We need a reinforcement for the spot where a wheel's axle block bolts to the thin side wall of a small robot's steel hull. It sits flat against the wall's inner face.

Datum is the axle's centre, x along the hull, y up.
- The block's round pilot, 24 mm, passes through at the datum.
- Four M8 bolts pass at x ±30, y −8 and +22. Their square weld nuts, 14 mm across, sit on your part's inner face, away from the wall.
- The hull's end wall stands 41 mm from the datum. On the other side, about as far away, a bulkhead that can take load is set against your part's edge.
- The hull floor is at y −18.5, with a 1.5 mm bend radius into the wall.

An upward shock on the wheel puts 154 N m of bending into this joint, about 2 kN on each lower bolt. The wall is 1.5 mm mild steel. Each robot has four such joints; 480 a year.

The wall alone would buckle round the bolts, so the plate has to spread their pull and lead it to the bulkhead. I use 5 mm S235, laser cut: it welds to the hull without trouble and has about eleven times the bending strength of the 1.5 mm sheet, by the square of the thickness.

The plate is 81.6 mm wide, which leaves 0.2 mm to the end wall; the bulkhead is set against its other edge and welded there. It runs from y −16.5 to +31. Below, that clears the floor's bend by 0.5 mm; above and below, it leaves 1.5 to 2 mm of land beyond the nuts for their welds.

The centre hole is 24.5 mm for the 24 mm pilot, and the bolt holes are 9 mm.

CAD program (build123d, mm):

```python
"""Axle plate."""

from build123d import *

PLATE = 5
FIT = 0.2
CLEAR = {3: 3.4, 4: 4.5, 5: 5.5, 6: 6.6, 8: 9}
AXLE_BAY = 82  # between end wall and bulkhead
BLOCK_BOLTS = [(x, y) for x in (-30, 30) for y in (-8, 22)]
PILOT_HOLE = 24.5
AXLE_PLATE_W, AXLE_PLATE_LOW, AXLE_PLATE_HIGH = AXLE_BAY - 2 * FIT, -16.5, 31

with BuildPart() as plate:
    with BuildSketch():
        with Locations((0, (AXLE_PLATE_LOW + AXLE_PLATE_HIGH) / 2)):
            RectangleRounded(AXLE_PLATE_W, AXLE_PLATE_HIGH - AXLE_PLATE_LOW, 2)
        Circle(PILOT_HOLE / 2, mode=Mode.SUBTRACT)
        with Locations(*BLOCK_BOLTS):
            Circle(CLEAR[8] / 2, mode=Mode.SUBTRACT)
    extrude(amount=PLATE)

result = plate.part
```
